Housing between the output end and the motor end of a gripper's strain wave drive. Distances in mm from its front face.

It encloses, in order:
- output bearing, 55 outside; 8 of its width sits in the drum and must stop against something;
- flexible cup, 50.3 outside, its base at 12;
- toothed ring, 70 × 7.5, from 33.3 to 40.8;
- motor housing, pilot 70, to 52.5;
- motor cover, which plugs in 7 deep with an O-ring and ends flush against the drum at 61.

Twelve M3 screws of class 12.9 on a 62 circle, from 15°, run from the front plate through drum and ring into the motor housing and clamp the stack. Peak torque is 120 N·m. Grease must be topped up from outside, at the cup. The drum must seal against rain. One per robot, 30 a year.

Bearing, toothed ring and motor must share one axis, or the flexible cup wears. I turn the drum from 6061 with its seats on one centre line.

The bore steps through four diameters. The bearing sits in 55, against a rib of 48 that is 3.5 thick. Then 52.8 clears the flexing cup by 1.25 all round. From 33.3 on, one bore of 70 takes ring, motor pilot and cover, and its shoulder is what the screws clamp the ring against.

The outside is 74. That leaves 4.2 mm outside the screw holes, and only 2 mm round the 70 bore, where the pieces inside back it up. At the peak each of the twelve screws has to hold 120 / (12 × 0.031) = 323 N by friction. Tightened to 3500 N, at a friction of 0.15, it holds 525 N.

The screw holes are 33 deep, so they are drilled in a jig. An M3 port, 20 from the front and midway between two screws, leads grease to the cup. An M3 × 4 screw with thread locker closes it against rain, and the drum's front face is bedded on the front plate in sealant.

The part in CadQuery (millimetres):

```python
"""Grip drum. Its front face lies at z = 12, and z runs toward the motor."""

import math
import cadquery as cq

CLEARANCE = {3: 3.6, 4: 4.5, 5: 5.5, 6: 6.6, 8: 9, 10: 11, 14: 15.5}
SEAT = 0.02  # interference of a dowel or a bearing's seat; the joints' slim bearings take half


class Drive:
    """One size of joint drive. Its z runs from the output toward the motor."""

    def __init__(self, d, spline, cup, tie, cross, seal, disc_t):
        self.d = d  # over the drum
        self.spline = spline  # circular spline: diameter, width, bolt circle
        self.cup = cup  # flexspline: pitch diameter, depth below the circular spline, boss, bore, bolt circle
        self.tie = tie  # through screws: thread, length, counterbore depth
        self.cross = cross  # crossed roller bearing: bore, outside, width
        self.seal = seal  # lip seal: shaft, outside, width
        self.disc_t = disc_t  # clamp disc

    cross_z = property(lambda s: s.seal[2] + 3)
    drum_z = property(lambda s: s.cross_z + 2)
    disc_z = property(lambda s: s.cross_z + s.cross[2])
    cup_z = property(lambda s: s.disc_z + s.disc_t)
    spline_z = property(lambda s: s.cup_z + s.cup[1])


SIZE_20 = Drive(
    d=74,
    spline=(70, 7.5, 62),
    cup=(50.8, 21.3, 32, 16, 24),
    tie=(3, 55, 3.3),
    cross=(30, 55, 10),
    seal=(35, 45, 7),
    disc_t=4,
)
GRIP_PORTS = ((60, 32), (0, 88), (90, 88))


def polar(r, angle):
    return r * math.cos(math.radians(angle)), r * math.sin(math.radians(angle))


GRIP_DRUM_L = 66
COVER_SPIGOT = 7


def drum_section(j, end):
    """Half the section of the drum, as (radius, z)."""
    cup = j.cup[0] + 2
    rib = min(j.cross[1] - 7, cup - 2)
    seat = j.cross[1] - SEAT / 2
    return [
        (j.d / 2, j.drum_z),
        (j.d / 2, end),
        (j.spline[0] / 2, end),
        (j.spline[0] / 2, j.spline_z),
        (cup / 2, j.spline_z),
        (cup / 2, j.cup_z - 0.5),
        (rib / 2, j.cup_z - 0.5),
        (rib / 2, j.disc_z),
        (seat / 2, j.disc_z),
        (seat / 2, j.drum_z),
    ]


j = SIZE_20
edge = 0.5

drum = (
    cq.Workplane("XZ")
    .polyline(drum_section(j, GRIP_DRUM_L + COVER_SPIGOT))
    .close()
    .revolve(360, (0, 0), (0, 1))
)

# Square outside corners get a lead-in chamfer: both ends, the mouth of the cup's bore, the rib
drum = drum.faces("<Z or >Z").edges().chamfer(edge)
drum = drum.edges(cq.selectors.RadiusNthSelector(1)).edges(">Z").chamfer(edge)
drum = drum.edges(cq.selectors.RadiusNthSelector(0)).chamfer(edge)

angle, z = GRIP_PORTS[0]
port = (
    cq.Workplane(cq.Plane(origin=(*polar(j.d / 2, angle), z), xDir=(0, 0, 1), normal=(*polar(1, angle), 0)))
    .circle(3 / 2)
    .extrude(-12)
)

tie_holes = (
    cq.Workplane("XY", origin=(0, 0, j.drum_z))
    .polarArray(j.spline[2] / 2, 15, 360, 12)
    .circle(CLEARANCE[j.tie[0]] / 2)
    .extrude(j.spline_z - j.drum_z)
)

result = drum.cut(port).cut(tie_holes)
```
